The top of a hollow ASA knob on a laboratory stand needs closing for good.

- The knob's rim is 70.6 mm across and flat; it is the datum.
- Inside the rim is a step 67.6 mm in diameter and 1.2 mm deep.
- Just outside the step runs a groove 1 mm wide and 0.15 mm deep, to take molten plastic from a weld.
- The palm rests on the lid; lifting forces go through the knob below, not through this piece.
- It is the most visible face of the stand: no gate mark or sink on top, and no puddle after wiping.
- Cleaners: ethanol and bleach. It also sees UV lamps.
- 30,000 a year.

With no lifting load, looks and the weld decide the shape. The lid is moulded in ASA, 71 mm across and 5 mm high, about 2.5 mm thick in the middle. Its top falls gently toward a rounded edge, so liquid runs off.

A lip 1.2 mm thick and 1 mm deep drops into the knob's step with 0.1 mm of radial play and centres the lid. Just outside it runs a pointed bead, 0.6 mm wide and 0.45 mm high. Ultrasound melts it into the groove until the flat edges meet.

Two moulded edges never match exactly, so I chamfer the lid's lower edge by 0.3 mm. The seam then reads as a fine line round the rim instead of a step. The mould parts at this seam and the gate is there too, which leaves the top unmarked.

The model, in CadQuery:

```python
"""Knob lid."""

import cadquery as cq

SHELL = 2.5
RIB = 1.2
PLAY = 0.1
KNOB_R = 35.5
LID_H = 5
LID_SEAM = 0.3
LIP_R = 33.8
LIP_H = 1
BEAD_W = 0.6
BEAD_H = 0.45
TRAP_W = 1


def weld_bead(x, z, way=1):
    """The section of the energy director on a land whose inner edge is at x, z; it points up or down."""
    return [(x + TRAP_W / 2 + way * dx, z + way * dz) for dx, dz in ((-BEAD_W / 2, 0), (0, BEAD_H), (BEAD_W / 2, 0))]


lip_r = LIP_R - PLAY
top_end = (KNOB_R - 0.1, LID_H - 0.6)
under_end = (lip_r - 1.5, LID_H - SHELL - 0.5)
top = cq.Edge.makeTangentArc(cq.Vector(0, LID_H), cq.Vector(1, 0), cq.Vector(*top_end))
under = cq.Edge.makeTangentArc(cq.Vector(0, LID_H - SHELL), cq.Vector(1, 0), cq.Vector(*under_end))

section = cq.Sketch().edge(top)
for point in [
    (KNOB_R, LID_SEAM),
    (KNOB_R - LID_SEAM, 0),
    *weld_bead(LIP_R, 0, -1),
    (lip_r, 0),
    (lip_r, -LIP_H),
    (lip_r - RIB, -LIP_H),
    under_end,
]:
    section = section.segment(point)
section = section.edge(under).segment((0, LID_H - SHELL), (0, LID_H)).assemble()
for corner, radius in (top_end, 2.5), (under_end, 0.6):
    section = section.reset().vertices(cq.selectors.NearestToPointSelector((*corner, 0))).fillet(radius)
section = section.reset()

result = cq.Workplane("XZ").placeSketch(section).revolve(360, (0, 0, 0), (0, 1, 0))
```
